- Foot and bumper under the motor end of a quadcopter's arm.
- Datum: motor axis, +x outward, z = 0 on the ground.
- The arm's underside is at z = 5.5 and the arm is 5 mm thick. Its tip has two prongs, with corners before rounding at (-24, ±5.5), (-6, ±11.8), (3, ±9.3), (12, ±15.6), (16, ±11.6) and (9.8, ±3.5). A 7 mm hole on the motor's axis lets a key reach the screw in the end of its shaft.
- Four M3 screws come up from below on a 16 mm circle, at 45 degrees to x. The motor's threads take 3 mm of each.
- The motor must stay tightly clamped whatever this piece does.
- Screw heads, 5.7 mm wide and 1.65 high, may not touch the ground.
- The motor's bell has a radius of 13.9 mm; sideways knocks should land outside it.
- Landing: up to 62 N on one foot, on grass or concrete.
- 600 a year, replaced after crashes.

Plastic under a motor screw creeps, and the motor would work loose. So I split the four screws. Two pass through 6.4 mm holes and clamp the motor on the bare arm. The other two sit in wells 3.5 mm deep and hold the foot by a 2 mm floor. They are only snug: 0.15 N m puts about 15 MPa under each head. Their heads end 1.85 mm over the ground.

The body is a cup 12 mm high that takes the arm's tip with 0.2 mm of play. Its two rounded lobes reach about 22 mm from the axis, 8 mm outside the bell. In the hollow between them, and in the one beside each, the edge stays at least 15 mm from the axis, 1.1 mm outside the bell. If it followed the arm's tip there, it would lie only about 12 mm from the axis, 1.9 mm inside the bell: a wall would still meet the foot first, yet a thin post or branch could hit the bell. Toward the body the sole ramps up to a 1.2 mm lip, so it slides over grass.

It is printed in PA12 powder, sole down, which needs no mould or supports. A softer plastic would absorb more of a landing; that is the price of this choice.

CAD program (FreeCAD, mm):

```python
"""Guard foot. Cups the arm's tip; its sole ramps up to the arm. Two screws pass its floor and clamp the motor on the bare arm; the other two, only snug, hold the guard."""

import math
import FreeCAD as App
import Part
from FreeCAD import Vector

MOTOR_X, MOTOR_Y = 88.5, 70
ARM_ANGLE = 36
CORNERS = [(-1, -1), (1, -1), (1, 1), (-1, 1)]  # signs of x and y, once round
SOLE = 5.5  # the guard's floor under the arm
M3 = 3
M3_HEAD_ROOM = 6.4
PRINT_PLAY = 0.2  # a side, between a print and what it slides over
STACK = 30.5
MOTOR_CIRCLE, MOTOR_RELIEF = 16, 7  # standard 16 mm four-screw motor mount
ARM_W = 11
ARM_TIP = [(-24, ARM_W / 2, 20), (-6, 11.8, 6), (3, 9.3, 5), (12, 15.6, 2.4), (16, 11.6, 2.4), (9.8, 3.5, 4)]
ROOT_POST_SIDE = [(-93, 13, 3), (-83.5, 15.5, 4), (-70, ARM_W / 2, 15)]
ROOT_SCREW_SIDE = [(-68, -ARM_W / 2, 20), (-80, -10, 5), (-96, -9, 1.5)]
ROOT_END, ROOT_END_R = (-100, -98), 1.5  # the two horns beside the notch
GUARD_H, GUARD_NECK, GUARD_RAMP, GUARD_LIP = 12, -22, -10, 1.2
GUARD_EDGE = [(GUARD_NECK, 8, 0.8), (-14.5, 10.5, 8), (-6.5, 14.8, 6), (6.6, 15.3, 1.5), (11.5, 20.2, 6.2), (20.4, 11.3, 6.2), (15, 5.9, 3)]  # even its hollows stay 15 from the axis, outside the bell
GUARD_WELL = 3.5  # depth of the screw head wells
BELL_D = 27.8


def four(x, y):
    return [(sx * x, sy * y) for sx, sy in CORNERS]


def across_x(corners):
    """The other half of an outline that is symmetric about the x axis."""
    return [(x, -y, r) for x, y, r in reversed(corners)]


def outline(corners):
    """A face from corners (x, y, radius)."""
    points = [Vector(x, y, 0) for x, y, radius in corners]
    arcs = []
    for i, (x, y, radius) in enumerate(corners):
        corner = points[i]
        back = (points[i - 1] - corner).normalize()
        ahead = (points[(i + 1) % len(points)] - corner).normalize()
        half = back.getAngle(ahead) / 2
        reach = radius / math.tan(half)
        middle = corner + (back + ahead).normalize() * (radius / math.sin(half) - radius)
        arcs.append((corner + back * reach, middle, corner + ahead * reach))
    edges = []
    for i, (start, middle, end) in enumerate(arcs):
        edges.append(Part.Arc(start, middle, end).toShape())
        edges.append(Part.LineSegment(end, arcs[(i + 1) % len(arcs)][0]).toShape())
    return Part.Face(Part.Wire(edges))


def on_arm(x, y):
    """A point of the frame, in the coordinates of the rear left arm."""
    point = App.Rotation(Vector(0, 0, 1), -ARM_ANGLE).multVec(Vector(x - MOTOR_X, y - MOTOR_Y, 0))
    return point.x, point.y


MOTOR_HOLES = four(*[MOTOR_CIRCLE / 2 * math.cos(math.radians(45))] * 2)
CLAMP_HOLES, GUARD_HOLES = MOTOR_HOLES[0::2], MOTOR_HOLES[1::2]  # the two diagonals


def arm_outline():
    x, y = on_arm(STACK / 2, STACK / 2)
    half = M3_HEAD_ROOM / 2
    notch = [(ROOT_END[1], y - half, ROOT_END_R), (x + half, y - half, half - 0.2), (x + half, y + half, half - 0.2), (ROOT_END[0], y + half, ROOT_END_R)]
    return outline((ARM_TIP + across_x(ARM_TIP) + ROOT_SCREW_SIDE + notch + ROOT_POST_SIDE)[::-1])


guard = outline((GUARD_EDGE + across_x(GUARD_EDGE))[::-1]).extrude(Vector(0, 0, GUARD_H))

arm = arm_outline().makeOffset2D(PRINT_PLAY).extrude(Vector(0, 0, GUARD_H))
guard = guard.cut(arm.translated(Vector(0, 0, SOLE)))

ramp = Part.Face(Part.makePolygon([
    Vector(GUARD_NECK, -BELL_D, 0),
    Vector(GUARD_RAMP, -BELL_D, 0),
    Vector(GUARD_NECK, -BELL_D, SOLE - GUARD_LIP),
    Vector(GUARD_NECK, -BELL_D, 0),
]))
guard = guard.cut(ramp.extrude(Vector(0, 2 * BELL_D, 0)))

for x, y in GUARD_HOLES:
    guard = guard.cut(Part.makeCylinder(M3 / 2 + PRINT_PLAY, GUARD_H + 2, Vector(x, y, -1)))
    guard = guard.cut(Part.makeCylinder(M3_HEAD_ROOM / 2, GUARD_WELL + 1, Vector(x, y, -1)))
for x, y in CLAMP_HOLES:
    guard = guard.cut(Part.makeCylinder(M3_HEAD_ROOM / 2, GUARD_H + 2, Vector(x, y, -1)))
guard = guard.cut(Part.makeCylinder(MOTOR_RELIEF / 2, GUARD_H + 2, Vector(0, 0, -1)))

result = guard.removeSplitter()
Part.show(result)
```
